This fixed body of a servo joint holds gear, front shaft bearing and stator on one axis, sealed to IP54; 1,000 are needed a year. From the seat of the gear's brim (89.99 across, 2 thick, under a bearing ring of equal diameter), a 25x37x7 bearing lies 2 to 9 mm ahead inside the gear's 49 mm bore (which flexes by 0.25), under a retainer with four M2 screws on 42 from 45°; a 28x35x4 seal lies from 1 ahead to 3 behind, and the stator, 60.08 across with a 2 mm key at 180° and coil ends 4.2 long, from 8 to 28 behind. The bearing ring has eight M3 threads on 84, at 15° and 45° in each quarter, twelve user's M3 screws pass every 30° and a dowel sits at 255°, while the rear plate's 73 mm bore slips on from 22.6 to 28, with four M3 screws on 66 from 45°; loads are 110 N of shaft thrust, 1.5 Nm and 23 W of heat.

Heat and centring decide this part. Aluminium 6061-T6 leads the stator's heat out, and 1,000 a year are turned from slugs without a casting die. The 90 mm gear pilot and the 37 mm bearing seat are finished in one chucking, so they share an axis.

The hub is 46.5 across, which leaves at least 1 mm inside the gear's bore even where that is drawn in by 0.25. Its seat is 6.85 deep: the bearing stands 0.15 proud, so the retainer clamps it.

The stator bore is 60.00, a shrink fit of 0.08 that keeps about 0.02 after 80 K of rise; a keyway backs it up. The stator widens the rear spigot by up to 0.06, so I turn that to 72.92 and it ends with 0.02 of play. O-ring grooves lie in the spigot and under the brim. Eight counterbores take the screw heads flush, out of the way of the user's twelve.

CAD program (build123d, mm):

```python
"""Motor housing, built about Z.

The seat of the gear's brim lies at z = -19. +Z points ahead, toward the output, and angles count from +X.
"""

from collections import namedtuple
from math import cos, radians, sin
from build123d import *

Holes = namedtuple("Holes", "circle angles")


def evenly(count, first=0.0):
    return [first + 360 * k / count for k in range(count)]


def R(radius):
    """Marks a corner of a section as rounded; a plain number there is a chamfer."""
    return -radius


RING_D = 90
HOUSING_D, HOUSING_Z, HOUSING_BACK = 94, -15, -27
BODY_D = 77
NECK_END = -41.5
MOUNT_HOLES = Holes(84, evenly(12))
SLIP = 0.02
SWELL = 0.06  # the shrunk-in stator widens the housing's spigot by this much, so the spigot is turned that much smaller
EDGE, LEAD_IN, MOUTH = 0.3, 0.5, 0.2
PITCH = {2: 0.4, 2.5: 0.45, 3: 0.5}
CLEAR = {2: 2.4, 2.5: 2.9, 3: 3.4}
CBORE_DEPTH = 3.1
CBORE = {2.5: 4.8, 3: 5.8}
DOWEL = 3
DOWEL_DEPTH = 3.5
GLAND_DEPTH = 0.75
FACE_GLAND = 1.3
BAND_GLAND = 1.5
BRIM_T = 2
RING_BACK = -17
BRIM_BACK = RING_BACK - BRIM_T
HOUSING_SCREWS = Holes(MOUNT_HOLES.circle, sorted(evenly(4, 15) + evenly(4, 45)))
BRIM_DOWEL = Holes(MOUNT_HOLES.circle, [255])
BEARING_D = 37
BEARING_W = 7
FRONT_BEARING_Z = -10
HUB_D = 46.5
HUB_BORE = 33
WEB_BACK = -22.3
BEARING_PROUD = 0.15  # the front bearing stands out of the hub, so that the retainer clamps its outer ring
HUB_Z = FRONT_BEARING_Z - BEARING_PROUD
RETAINER_SCREWS = Holes(42, evenly(4, 45))
SHAFT_SEAL_D = 35
SHAFT_SEAL_Z = -18
KEY_W = 2
KEY_L = 6
BRIM_GLAND = 76.6
STATOR_D = 60
STACK_Z = -27
SHEET_T = 0.5
SHEETS = 40
STACK = SHEET_T * SHEETS
STACK_BACK = STACK_Z - STACK
STATOR_KEY_R, STATOR_KEY_ANGLE = 29.2, 180  # a key clocks the stator in the housing
COIL_ROOM = 58
SPIGOT_D = 73
PLATE_GLAND_Z = -43.5
PLATE_SCREWS, PLATE_THREAD = Holes(66, evenly(4, 45)), 10
LEAD_NOTCH_R, LEAD_NOTCH_W = 27.5, 9  # for a notched ring; this part has none


def band_gland(z, play):
    """An O-ring groove in a spigot, front to back."""
    top, floor = SPIGOT_D - play, SPIGOT_D - 2 * GLAND_DEPTH
    return [(top, z), (floor, z), (floor, z - BAND_GLAND), (top, z - BAND_GLAND)]


HOUSING = [
    (BEARING_D, HUB_Z, EDGE), (HUB_D, HUB_Z, EDGE), (HUB_D, BRIM_BACK), (RING_D, BRIM_BACK),
    (RING_D, HOUSING_Z, EDGE), (HOUSING_D, HOUSING_Z, LEAD_IN), (HOUSING_D, HOUSING_BACK, LEAD_IN), (BODY_D, HOUSING_BACK, R(0.4)),
    (BODY_D, NECK_END, MOUTH), (SPIGOT_D - SLIP - SWELL, NECK_END), *band_gland(PLATE_GLAND_Z, SLIP + SWELL), (SPIGOT_D - SLIP - SWELL, STACK_BACK, LEAD_IN),
    (STATOR_D, STACK_BACK, LEAD_IN), (STATOR_D, STACK_Z), (COIL_ROOM, STACK_Z), (COIL_ROOM, WEB_BACK, R(1)),
    (SHAFT_SEAL_D, WEB_BACK, EDGE), (SHAFT_SEAL_D, SHAFT_SEAL_Z), (HUB_BORE, SHAFT_SEAL_Z),
    (HUB_BORE, FRONT_BEARING_Z - BEARING_W), (BEARING_D, FRONT_BEARING_Z - BEARING_W)]


def half_section(corners):
    with BuildSketch(Plane.XZ) as sketch:
        with BuildLine():
            Polyline([(d / 2, z) for d, z, *_ in corners], close=True)
        make_face()
        for d, z, size in (c for c in corners if len(c) == 3):
            corner = sketch.vertices().sort_by_distance((d / 2, z, 0))[0]
            if size > 0:
                chamfer(corner, size)
            else:
                fillet(corner, -size)
    return sketch.sketch


def polar(radius, angle):
    return radius * cos(radians(angle)), radius * sin(radians(angle))


def on_front(holes, z):
    """Places on a face at z that looks toward the output."""
    return [Rot(Z=a) * Pos(holes.circle / 2, 0, z) for a in holes.angles]


def on_back(holes, z):
    return [place * Rot(X=180) for place in on_front(holes, z)]


def hole(places, d, depth=None, mouth=0.0):
    """A hole of that depth, or right through, with a chamfer at its mouth."""
    with Locations(*places):
        if mouth:
            CounterSinkHole(d / 2, d / 2 + mouth, depth, 90)
        else:
            Hole(d / 2, depth)


def drill_depth(size, thread):
    """Depth of the core hole under a blind thread."""
    return thread + 3 * PITCH[size]


def tapped(places, size, thread):
    hole(places, size, thread)
    hole(places, size - PITCH[size], drill_depth(size, thread))


def radial_slot(start, end, width, corner, angle=0.0):
    with BuildSketch() as sketch:
        with Locations(polar((start + end) / 2, angle)):
            RectangleRounded(end - start, width, corner, angle)
    return sketch.sketch


def ring_sketch(outside, bore, notch=False):
    with BuildSketch() as sketch:
        Circle(outside / 2)
        Circle(bore / 2, mode=Mode.SUBTRACT)
        if notch:
            add(radial_slot(LEAD_NOTCH_R, outside, LEAD_NOTCH_W, 2), mode=Mode.SUBTRACT)
    return sketch.sketch


with BuildPart() as part:
    revolve(half_section(HOUSING), Axis.Z)
    with BuildSketch(Plane.XY.offset(BRIM_BACK)):
        add(ring_sketch(BRIM_GLAND + 2 * FACE_GLAND, BRIM_GLAND))
    extrude(amount=-GLAND_DEPTH, mode=Mode.SUBTRACT)
    hole(on_back(MOUNT_HOLES, HOUSING_BACK), CLEAR[3])
    with Locations(*on_back(HOUSING_SCREWS, HOUSING_BACK)):
        CounterBoreHole(CLEAR[3] / 2, CBORE[3] / 2, CBORE_DEPTH)
    hole(on_front(BRIM_DOWEL, BRIM_BACK), DOWEL, DOWEL_DEPTH + 0.6, MOUTH)
    tapped(on_front(RETAINER_SCREWS, HUB_Z), 2, 5)
    tapped(on_back(PLATE_SCREWS, STACK_BACK), 3, PLATE_THREAD)
    with BuildSketch(Plane.XY.offset(STACK_BACK)):
        with Locations(polar(STATOR_KEY_R, STATOR_KEY_ANGLE)):
            SlotCenterToCenter(2 * KEY_W, KEY_W, STATOR_KEY_ANGLE)
    extrude(amount=KEY_L, mode=Mode.SUBTRACT)

result = part.part
```
